The upper floor of a serving robot's base carries its electronics and takes up to 50 N·m from each of two pillars; places are (x,y) in mm from the robot's axis. From below come M5 joints at (±156,±156), (±45,±87), (0,±136) and (−20,±138), and a cover, held by 3.5 mm screws from above at (90,±138) and (−191,±70). Through the floor pass 13 mm hoses at (165,−110) and (−165,110), cables in 25 mm grommets at (±79,±96), and, let down from above, a central 112×144 battery with 8×4 side ribs at x=−20. On top stand pillar feet with M5 at (±170,±24) and (±187,±24), M4 parts at (±124,±128), (0,±86), (±148,±131), (20,±89), (−100,−148±29), (−30±29,−111), (194,44), (194,74) and (194,−68), a speaker with M3 at (162±21,98±21), a fan at (−84±20,154±20), and M3 units at (−110±22,±70), (109±22,±62), (6±75,−164±35) and (±43,160±27), the last two being circuit boards; the covers leave 229 mm radius, and 1,000 are needed yearly.

With so many joints in one plane, a flat laser-cut plate is the cheapest carrier. It is 4 mm S235, 456 mm across and zinc plated. That thickness gives an M4 thread 5.7 turns, so most M3 and M4 parts screw straight into tapped holes, without loose nuts.

The pillar feet carry the bending load and get pressed-in M5 nuts underneath. The circuit boards get pressed-in standoffs that keep them off the steel.

The battery's opening is 116 × 148 mm, 2 mm free all round, with a notch for each rib. As the ribs lie off the middle, the battery enters one way round only. The hose holes are drawn out into short slots, because the hoses are already bending there.

Speaker and fan each sit over four slots 7 mm wide, which keep fingers out. Two more slots, 56 × 10 mm, let air in at the far side of the plate from the fan.

CAD program (CadQuery, mm):

```python
"""Deck."""

import math
import cadquery as cq

SIDES = (1, -1)
CLEAR = {3: 3.4, 4: 4.5, 5: 5.5, 6: 6.6}  # clearance holes, ISO 273 medium


def corners(x, y):
    return [(x, y), (x, -y), (-x, y), (-x, -y)]


def scaled(way, factor):
    return tuple(factor * v for v in way)


LINER_SCREWS = [(90, 138), (90, -138), (-191, 70), (-191, -70)]
SPOUT = (165, -110)
HOSE_D = 13
HOSE_OUTLET = (80, -118, 33)
END_POST = (148, 131)
DRUM_POST = (124, 128)
DRUM_MIDDLE_POST_Y = 86
DECK_R = 228
DECK_T = 4
POST_XY = 156
ARM_T = 14
ARM_Y = 131
BUFFER_Y = 136
STOP_POST_X = -20
TOWER_SCREW = (45, 87)
BATTERY = (112, 144, 155)
BATTERY_PLAY = 2
KEY_X = -20
KEY_W = 8
KEY_H = 4
STRAP_SCREW = (20, 89)
FOOT_BASE_SCREWS = [(x, s * 24) for x in (170, 187) for s in SIDES]
CONTACTOR_AT, FUSE_AT, CASE_SCREW = (-100, -148), (-30, -111), 29
DRIVER_AT, DRIVER_SCREW = (-110, 0), (22, 70)
COMPUTER_AT, COMPUTER_SCREW = (109, 0), (22, 62)
SPEAKER_AT = (162, 98)
SPEAKER_SCREW = 21
FAN_AT = (-84, 154)
FAN_SCREW = 20
VENTS, VENT = [(132, -76), (132, -91)], (56, 10)
GROMMETS, GROMMET_HOLE = corners(79, 96), 25
P_CLIP_NYLON_HX = 10.0  # from the cable's axis to the screw
CLIPS = {"camera": (194, 54, -1), "screen": (194, 64, 1), "stop": (194, -58, -1)}  # x, y, and the side on which its screw lies
POWER_AT, POWER_SIZE = (6, -164), (160, 80)
CONTROL_AT, CONTROL_SIZE = (0, 160), (96, 64)
HOSE_HEADING = math.atan2(HOSE_OUTLET[1] - SPOUT[1], HOSE_OUTLET[0] - SPOUT[0])
HOSE_SLOT = (SPOUT[0] + 3 * math.cos(HOSE_HEADING), SPOUT[1] + 3 * math.sin(HOSE_HEADING))
DRUM_POSTS = corners(*DRUM_POST) + [(0, s * DRUM_MIDDLE_POST_Y) for s in SIDES]


def around(centre, x, y):
    return [(centre[0] + dx, centre[1] + dy) for dx, dy in corners(x, y)]


def board_screws(centre, size):
    return around(centre, size[0] / 2 - 5, size[1] / 2 - 5)


CLINCH_HOLE = {3: 4.2, 4: 5.4, 5: 6.4}
POSTS = corners(POST_XY, POST_XY)
TOWER_SCREWS = corners(*TOWER_SCREW)
BUMP_POSTS, STOP_POSTS = [(0, s * BUFFER_Y) for s in SIDES], [(STOP_POST_X, s * (ARM_Y + ARM_T / 2)) for s in SIDES]
END_POSTS, STRAP_SCREWS = corners(*END_POST), corners(*STRAP_SCREW)[:2]
CLIP_SCREWS = [(x, y + side * P_CLIP_NYLON_HX) for x, y, side in CLIPS.values()]
CASE_SCREWS = [at for s in SIDES for at in ((CONTACTOR_AT[0], CONTACTOR_AT[1] + s * CASE_SCREW), (FUSE_AT[0] + s * CASE_SCREW, FUSE_AT[1]))]
DECK_FOOT_SCREWS = [(s * x, y) for s in SIDES for x, y in FOOT_BASE_SCREWS]
BOX_SCREWS = around(DRIVER_AT, *DRIVER_SCREW) + around(COMPUTER_AT, *COMPUTER_SCREW)
SPEAKER_SCREWS, FAN_SCREWS = around(SPEAKER_AT, SPEAKER_SCREW, SPEAKER_SCREW), around(FAN_AT, FAN_SCREW, FAN_SCREW)
BOARD_SCREWS = board_screws(POWER_AT, POWER_SIZE) + board_screws(CONTROL_AT, CONTROL_SIZE)
DECK_TAPS = {3: BOX_SCREWS + SPEAKER_SCREWS + FAN_SCREWS, 4: CLIP_SCREWS + CASE_SCREWS + STRAP_SCREWS + DRUM_POSTS + END_POSTS}
DECK_CLINCHES = {3: BOARD_SCREWS, 5: DECK_FOOT_SCREWS}


def rounded_block(x, y, radius):
    return cq.Workplane("XY").box(x, y, DECK_T, centered=(True, True, False)).edges("|Z").fillet(radius)


part = (
    cq.Workplane("XY")
    .circle(DECK_R)
    .extrude(DECK_T)
    .cut(rounded_block(BATTERY[0] + 2 * BATTERY_PLAY, BATTERY[1] + 2 * BATTERY_PLAY, 8))  # the battery comes from above
    .cut(rounded_block(KEY_W + 2 * BATTERY_PLAY, BATTERY[1] + 2 * (KEY_H + BATTERY_PLAY), 2).translate((KEY_X, 0, 0)))
)

# the drain hoses bend away through these
part = (
    part.pushPoints([scaled(HOSE_SLOT, s) for s in SIDES])
    .slot2D(6 + HOSE_D + 2, HOSE_D + 2, math.degrees(HOSE_HEADING))
    .cutBlind(DECK_T)
)

for diameter, places in [(CLEAR[5], POSTS + TOWER_SCREWS + BUMP_POSTS + STOP_POSTS), (4, LINER_SCREWS), (GROMMET_HOLE, GROMMETS),
                         *[(CLINCH_HOLE[size], places) for size, places in DECK_CLINCHES.items()], *DECK_TAPS.items()]:
    part = part.pushPoints(places).circle(diameter / 2).cutBlind(DECK_T)

for dy, length in ((-16.5, 28), (-5.5, 44), (5.5, 44), (16.5, 28)):  # grilles that keep fingers from speaker and fan
    part = part.pushPoints([(x, y + dy) for x, y in (SPEAKER_AT, FAN_AT)]).slot2D(length, 7).cutBlind(DECK_T)

# the fan draws its air in here, past computer and driver
part = part.pushPoints(VENTS).slot2D(*VENT).cutBlind(DECK_T)

result = part
```
